Back housing for a robot's head, which carries a 7 inch upright screen and nods on a neck. Datum is the tilt axis: x across, then up, then ahead.

The front is closed by a bezel, 130.4 wide and 225.4 high, from 63 below to 162 above the axis. Its face is 47 ahead, and it takes M3 screws from behind at (±56, −17) and (±42, 137), in bosses that end 37 ahead. A metal fork, front-mounted, carries the head: M3 at (±35, 20) and (±35, 41), seat 22 ahead.

The neck's top is a drum of radius 39, 51 wide, about the axis, on a tube 52 across, whose centre line is 20 behind the axis. Travel is 22° down to 42° up, and fingers must stay out. The tilt servo can be held to 0.88 N m by a limit in its own memory. A balance spring, 7 across, runs from the drum up to a tab on the fork, 64 up and 8 ahead.

A camera cover swings about an axis 114 up and 11 ahead. On the right its 24 mm driving boss comes in through your wall; on the left it turns on an M4 screw seated at x = −66.8. Its servo bracket needs M3 at (12, 85) and (12, 117), facing forward, 5 behind the axis.

Children handle it. 100 a year.

The head is a tub, 136 by 231 mm at the rim and 60 mm deep, which tapers to a rounded back. It is printed in PETG on that back, open side up. Walls are 2.4 mm, because every gram here has to be carried by the nodding joint. The bezel drops 3 mm into the rim, with a 0.4 mm seam all round.

A slot 56 mm wide follows the neck's drum at 2 mm, and a hood walls it in above and at the sides, with a 10 mm gap on top for the spring. Under the chin the slot runs into a notch, so that the head can look down past the tube. A finger can lie there, so its edge is rounded to 1.2 mm, like the rim. That doesn't keep fingers out, as the brief asks: the notch stands 29 mm clear of the tube with the head level, and closes to 2 mm as it looks down. No fixed guard can fill that gap: on the head it would strike the tube, and on the neck the bezel. The tilt servo is therefore held to 0.88 N m by the limit in its own memory, which is written before a child handles the robot; on a lever of about 70 mm it presses a finger with some 13 N. The limit doesn't restrain a hand that pushes the head down. So the need stays unmet at the chin, and the lead engineer has to choose: accept the notch with this limit, or change the face or the travel that the brief sets.

Posts rise from the back to the fork's seat, and the head's weight goes straight into the metal. The bezel's screws sit in deep wells with webs to the wall. On the right a 26.5 mm hole leaves 1.25 mm round the driving boss; on the left a 12 mm boss holds an M4 insert.

The model, in build123d:

```python
"""Head shell: x across, y up, z out of the face. The origin lies in the bezel's face, 47 ahead of the tilt axis and 35 below it."""

import math
from build123d import *

TILT_DOWN = 20
STOP_DOWN = -TILT_DOWN - 2
WALL = 2.4
LEAD = 0.4  # lead-in of bores and spigots
M3_CLEAR = 3.4
M3_HEAD_ROOM = 6.4
INSERT_D, INSERT_L, INSERT_HOLE, BOSS_D = 4, 6, 7.5, 9  # M3 heat-set insert
SERVO_H = 32
SEAM_Z = 109
NECK_D = 52
TILT_Y, TILT_Z = -20, 186
KNUCKLE_R = 39
KNUCKLE_CORNER = 8
KNUCKLE_GAP = 2
FORK_REACH = 22
FORK_SCREWS = [(x, y) for x in (-35, 35) for y in (20, 41)]  # from the tilt axis
TAB_W = 10
FACE_AHEAD, AXIS_UP = 47, 35  # the tilt axis lies so far behind the face and above the origin
HEAD_W, HEAD_WIDEST, SIDE_R = 136, 92, 920
CHIN, CHIN_R, HEAD_TOP, FOREHEAD_R, HEAD_CORNER = -31, 128, 200, 77, 6
HEAD_DEPTH, SIDE_TAPER, END_TAPER, BACK_ROUND = 60, 0.02, 0.1, 10
BEZEL_T = 3
LEDGE = 2
NICK_W = 1
RIM_R = 1.2
SLOT_W, SLOT_TOP, SLOT_R = NECK_D + 2 * KNUCKLE_GAP, AXIS_UP + KNUCKLE_R + KNUCKLE_GAP, KNUCKLE_CORNER + KNUCKLE_GAP  # for the neck
BEZEL_SCREWS, BEZEL_BOSS, BEZEL_SEAT = [(-56, 18), (56, 18), (-42, 172), (42, 172)], 10, 14
PIVOT_Y, PIVOT_DEPTH = 149, 36
CAP_SERVO_X, PIVOT_X = 39.5, -66.8
DRIVE_D = 24
DRIVE_GAP = 1.25
BRACKET_FOOT = 52
BRACKET_SCREWS = [(12, PIVOT_Y - 29), (12, PIVOT_Y + 3)]
CUT = Mode.SUBTRACT


def moved_by(points, x, y):
    return [(u + x, v + y) for u, v in points]


def rod(d, a, b, at=((0, 0),), on=Plane.XY, mode=Mode.ADD):
    """Cylinders from a to b along the plane's normal."""
    with Locations(*[on.location * Pos(u, v, (a + b) / 2) for u, v in at]):
        Cylinder(d / 2, abs(b - a), mode=mode)


def block(x, y, z, mode=Mode.ADD):
    """A box between two values on each axis."""
    with Locations((sum(x) / 2, sum(y) / 2, sum(z) / 2)):
        Box(abs(x[1] - x[0]), abs(y[1] - y[0]), abs(z[1] - z[0]), mode=mode)


def bore(d, mouth, end, at=((0, 0),), on=Plane.XY, lead=LEAD):
    """Holes with a lead-in at the mouth."""
    rod(d, mouth, end, at, on, CUT)
    with Locations(*[on.location * Pos(u, v, mouth) * Rot(0 if end > mouth else 180, 0, 0) for u, v in at]):
        Cone(d / 2 + lead, d / 2, lead, align=(Align.CENTER, Align.CENTER, Align.MIN), mode=CUT)


def insert_holes(mouth, inward, at):
    bore(INSERT_D, mouth, mouth + inward * INSERT_HOLE, at, lead=0.3)


def neck_in_face(tilt):
    """The neck's frame as the face has it, with the head leaning back by tilt."""
    return (Pos(0, TILT_Y, TILT_Z) * Rot(-tilt, 0, 0) * Pos(0, -FACE_AHEAD, -AXIS_UP) * Rot(90, 0, 0)).inverse()


def head_outline(side, end, corner):
    """Bowed sides, curved chin and arched forehead, drawn in by side and end."""
    centre, radius = Vector(HEAD_W / 2 - SIDE_R, HEAD_WIDEST), SIDE_R - side
    corners = []
    for other, r, way in ((Vector(0, CHIN + CHIN_R), CHIN_R - end, -1), (Vector(0, HEAD_TOP - FOREHEAD_R), FOREHEAD_R - end, 1)):
        span = other - centre
        along = (radius ** 2 - r ** 2 + span.length ** 2) / (2 * span.length)
        corners.append(centre + span.normalized() * along + Vector(-span.Y, span.X).normalized() * way * math.sqrt(radius ** 2 - along ** 2))
    jaw, temple = [(c.X, c.Y) for c in corners]
    with BuildSketch() as outline:
        with BuildLine():
            ThreePointArc((-jaw[0], jaw[1]), (0, CHIN + end), jaw)
            ThreePointArc(jaw, (HEAD_W / 2 - side, HEAD_WIDEST), temple)
            ThreePointArc(temple, (0, HEAD_TOP - end), (-temple[0], temple[1]))
            ThreePointArc((-temple[0], temple[1]), (side - HEAD_W / 2, HEAD_WIDEST), (-jaw[0], jaw[1]))
        make_face()
        fillet(outline.vertices(), corner)
    return outline.sketch.face()


def head_skin(wall=0):
    """A tub that tapers from the rim and rounds off into its flat back; with wall, the room inside it, which leaves a ledge for the bezel."""
    sections = []
    for k in range(11):
        depth = (HEAD_DEPTH - wall) * k / 10
        t = depth / HEAD_DEPTH
        inset = BACK_ROUND * t ** 5 + wall * math.hypot(1, END_TAPER + 5 * BACK_ROUND * t ** 4 / HEAD_DEPTH) + bool(wall) * LEDGE * math.exp(-depth / 6)
        sections.append(Pos(0, 0, -depth) * head_outline(SIDE_TAPER * depth + inset, END_TAPER * depth + inset, HEAD_CORNER - wall + 2 * BACK_ROUND * t ** 3))
    with BuildPart() as skin:
        loft(sections)
    return skin.part


def drum(r, width, corner, ahead=0):
    """A roller about x with rounded rims, drawn out along z by ahead."""
    with BuildPart() as roller:
        with BuildSketch(Plane.YZ):
            with Locations((0, ahead / 2)):
                SlotCenterToCenter(ahead, 2 * r, rotation=90) if ahead else Circle(r)
        extrude(amount=width / 2, both=True)
        fillet(roller.faces().filter_by(Axis.X).edges(), corner)
    return roller.part


seat, back = FORK_REACH - FACE_AHEAD, -HEAD_DEPTH - 1
fork_screws = moved_by(FORK_SCREWS, 0, AXIS_UP)
pivot = [(PIVOT_Y, -PIVOT_DEPTH)]
wells = [Location((x, y, 0), math.degrees(math.atan2(max(y - HEAD_TOP + FOREHEAD_R, 0), x))) for x, y in BEZEL_SCREWS]  # x points to the nearest wall
with BuildPart() as room:
    add(head_skin(WALL))
    rod(M3_HEAD_ROOM + 4, -BEZEL_BOSS, back, BEZEL_SCREWS, mode=CUT)
    with BuildSketch(Plane.XY.offset(-BEZEL_SEAT)):  # webs from the screws' wells to the wall
        with Locations(*wells):
            Rectangle(3 * BOSS_D, M3_HEAD_ROOM + 4, align=(Align.MIN, Align.CENTER))
    extrude(amount=back, mode=CUT)
    with BuildSketch(Plane.XY.offset(seat)):  # a hood round the neck's slot, and the fork's posts
        with Locations((0, SLOT_TOP + WALL)):
            Rectangle(SLOT_W + 2 * WALL, SLOT_TOP - AXIS_UP + SLOT_R, align=(Align.CENTER, Align.MAX))
        with Locations(*[(0, y) for _, y in fork_screws[:2]]):
            SlotCenterToCenter(2 * FORK_SCREWS[-1][0], BOSS_D)
    extrude(amount=back - seat, mode=CUT)
    rod(BOSS_D, -BRACKET_FOOT, back, BRACKET_SCREWS, mode=CUT)
    block((CAP_SERVO_X - 2, CAP_SERVO_X + 2), (BRACKET_SCREWS[0][1], BRACKET_SCREWS[1][1]), (-BRACKET_FOOT, back), CUT)  # rib under the cap servo
with BuildPart() as shell:
    add(head_skin())
    fillet(shell.faces().sort_by(Axis.Z)[-1].edges(), RIM_R)
    add(room.part, mode=CUT)
    extrude(Pos(0, 0, 1) * head_outline(WALL, WALL, HEAD_CORNER - WALL), amount=BEZEL_T + 1, dir=(0, 0, -1), mode=CUT)
    block((-NICK_W / 2, NICK_W / 2), (CHIN - 1, CHIN + WALL + 0.5), (1, -1), CUT)  # the nick in the chin's rim
    with BuildSketch(Plane(neck_in_face(STOP_DOWN)).offset(SEAM_Z - 10)):  # the notch that the neck enters when the head looks down
        with Locations((0, SLOT_W / 2)):
            SlotCenterToCenter(SLOT_W, SLOT_W, rotation=90)
    extrude(amount=TILT_Z - SEAM_Z - SLOT_R, mode=CUT)
    add(Pos(0, AXIS_UP, -FACE_AHEAD) * drum(SLOT_TOP - AXIS_UP, SLOT_W, SLOT_R, FORK_REACH + 1), mode=CUT)  # the slot follows the knuckle, too close for a finger
    fillet(shell.edges().sort_by_distance((0, CHIN - WALL, -BEZEL_BOSS - WALL))[0], RIM_R)  # the notch's edge, where a finger can lie
    block((-TAB_W / 2, TAB_W / 2), (AXIS_UP, SLOT_TOP + BOSS_D), (seat + 1, -HEAD_DEPTH + WALL + 1.5), CUT)  # the spring passes the hood
    rod(12, PIVOT_X, PIVOT_X + 12, pivot, Plane.YZ)  # the idle pivot's boss, for an M4 insert
    bore(5, PIVOT_X, PIVOT_X + 10, pivot, Plane.YZ, lead=0.3)
    rod(DRIVE_D + 2 * DRIVE_GAP, CAP_SERVO_X + SERVO_H / 2, HEAD_W, pivot, Plane.YZ, CUT)
    rod(M3_CLEAR, 0, back, BEZEL_SCREWS, mode=CUT)
    rod(M3_HEAD_ROOM, -BEZEL_SEAT, back, BEZEL_SCREWS, mode=CUT)
    with BuildSketch(Plane.XY.offset(1.5 * BACK_ROUND - HEAD_DEPTH)):  # the wells open outward where the back rounds off
        with Locations(*wells):
            Rectangle(3 * BOSS_D, M3_HEAD_ROOM, align=(Align.MIN, Align.CENTER))
    extrude(amount=back, mode=CUT)
    insert_holes(seat, -1, fork_screws)
    bore(INSERT_D, -BRACKET_FOOT, -BRACKET_FOOT - INSERT_L - 0.4, BRACKET_SCREWS, lead=0.3)

result = shell.part
```
